In a running robot's hip, this bracket hangs the leg's turning drive from a disc that swings sideways. Datum: hip centre; x sideways, y rearward, z up, in mm.

- Disc: flat rear face at y = -60. Holes for M6 screws at (x, z) = (0, -44), (±31, -44), (±9, -67). Two 8 mm dowels at (±30, -57) stand 10 out.
- Drive: hangs with its back at z = -74, on the z axis. Eight M4 threads on a 108 circle, first at 22.5° from x; two 4 mm dowels on it at 135° and 315°, 4.5 proud. Its 84 cap rises 13.
- Two plugs leave the cap rearward, 32.5 wide together, from z = -69 up.
- Keep clear: radius 58 about the y axis behind y = -42; radius 32 in front of that.
- Landing: 1,650 N upward, with 297 Nm about y.
- Outdoors; 40 a year.

The disc's face is upright and the drive's back is level, so the part is an L: a 12 mm shelf with a heel 16 mm thick, 84 wide and 38 high. I mill it from 7075-T6 plate in two set-ups, tap the heel in a jig and anodise it.

The dowels carry the roll torque: 297 / 0.060 = 5.0 kN each, plus half the landing, makes 5.8 kN. Over 8 × 10 mm that presses the heel with 72 MPa. The landing also tips the shelf: 1,650 × 0.060 = 99 Nm. The two lower screws sit 31 mm below the heel's top edge and share 3.2 kN.

An 85 mm bore clears the cap. Two of the drive's screws fall inside the heel, so their heads go down 8 mm counterbores, and every screw grips 8 mm. A slot 35 mm wide lets the plugs out to the rear; its 4 mm floor keeps the ring closed.

The model, in CadQuery:

```python
"""Yaw shelf."""

import math
import cadquery as cq

PITCH = {2: 0.4, 2.5: 0.45, 3: 0.5, 4: 0.7, 5: 0.8, 6: 1, 8: 1.25}
CLEARANCE = {2: 2.4, 2.5: 2.9, 3: 3.4, 4: 4.5, 5: 5.5, 6: 6.6}
COUNTERBORE = {2: 4.5, 2.5: 5.5, 3: 6.5, 4: 8, 5: 10, 6: 11}
PRESS = 0.02

PLUG_WAY, PLUG_FLOOR = 35, 4  # a link's slot for two leg plugs, and what it leaves over the drive's shield
CAP_D = 84
REAR_M, REAR_CIRCLE, REAR_COUNT = 4, 108, 8
SEAT_DOWEL_D, SEAT_DOWEL_ANGLE = 4, 45
HIP_CRADLE_T = 8
DISC_BACK = 60
SHELF_Z = -74
SHELF_T = 12
SHELF_R = 62
HEEL_W = 84
HEEL_T = 16
HEEL_TOP = -36
HEEL_CORNER_R = 3
HEEL_SCREWS = [(x, -44) for x in (-31, 0, 31)] + [(x, -67) for x in (-9, 9)]
HEEL_DOWEL_D, HEEL_DOWELS = 8, [(x, -57) for x in (30, -30)]  # carry the roll torque


def tap(body, plane, places, m, depth):
    """A blind thread, drilled two pitches deeper."""
    body = body.copyWorkplane(plane).pushPoints(places).hole(m, depth)
    return body.copyWorkplane(plane).pushPoints(places).hole(m - PITCH[m], depth + 2 * PITCH[m])


def make_yaw_shelf():
    top = SHELF_Z + SHELF_T
    height = HEEL_TOP - SHELF_Z

    # the flanks touch both the disc and the heel's rounded corners
    corner_x, corner_y = HEEL_W / 2 - HEEL_CORNER_R, HEEL_CORNER_R - DISC_BACK
    angle = math.atan2(corner_y, corner_x) + math.acos((SHELF_R - HEEL_CORNER_R) / math.hypot(corner_x, corner_y))
    out_x, out_y = math.cos(angle), math.sin(angle)
    disc_x, disc_y = SHELF_R * out_x, SHELF_R * out_y
    heel_x, heel_y = corner_x + HEEL_CORNER_R * out_x, corner_y + HEEL_CORNER_R * out_y

    body = (
        cq.Workplane("XY", origin=(0, 0, SHELF_Z))
        .moveTo(-corner_x, -DISC_BACK)
        .lineTo(corner_x, -DISC_BACK)
        .tangentArcPoint((heel_x, heel_y), relative=False)
        .lineTo(disc_x, disc_y)
        .threePointArc((0, SHELF_R), (-disc_x, disc_y))
        .lineTo(-heel_x, heel_y)
        .tangentArcPoint((-corner_x, -DISC_BACK), relative=False)
        .close()
        .extrude(height)
    )

    # only the heel stands above the shelf
    body = body.cut(
        cq.Workplane("XY", origin=(0, HEEL_T - DISC_BACK, top))
        .box(3 * SHELF_R, 2 * SHELF_R, HEEL_TOP - top, centered=(True, False, False))
    )

    # room for the drive's cap and its plugs
    body = body.cut(cq.Workplane("XY", origin=(0, 0, SHELF_Z)).circle((CAP_D + 1) / 2).extrude(height))
    body = body.cut(
        cq.Workplane("XY", origin=(0, 0, SHELF_Z + PLUG_FLOOR))
        .box(PLUG_WAY, SHELF_R + 1, height - PLUG_FLOOR, centered=(True, False, False))
    )

    # screws and dowels that go through the drive's shield
    upper = cq.Workplane("XY", origin=(0, 0, HEEL_TOP))
    body = (
        body.copyWorkplane(upper)
        .polarArray(REAR_CIRCLE / 2, 180 / REAR_COUNT, 360, REAR_COUNT)
        .cboreHole(CLEARANCE[REAR_M], COUNTERBORE[REAR_M], height - HIP_CRADLE_T)
    )
    body = (
        body.copyWorkplane(upper)
        .polarArray(REAR_CIRCLE / 2, 90 + SEAT_DOWEL_ANGLE, 360, 2)
        .hole(SEAT_DOWEL_D + PRESS)
    )

    # the heel's back
    back = cq.Workplane("XZ", origin=(0, -DISC_BACK, 0))
    body = tap(body, back, HEEL_SCREWS, 6, 12)
    return body.copyWorkplane(back).pushPoints(HEEL_DOWELS).hole(HEEL_DOWEL_D + PRESS, HEEL_T)


result = make_yaw_shelf()
```
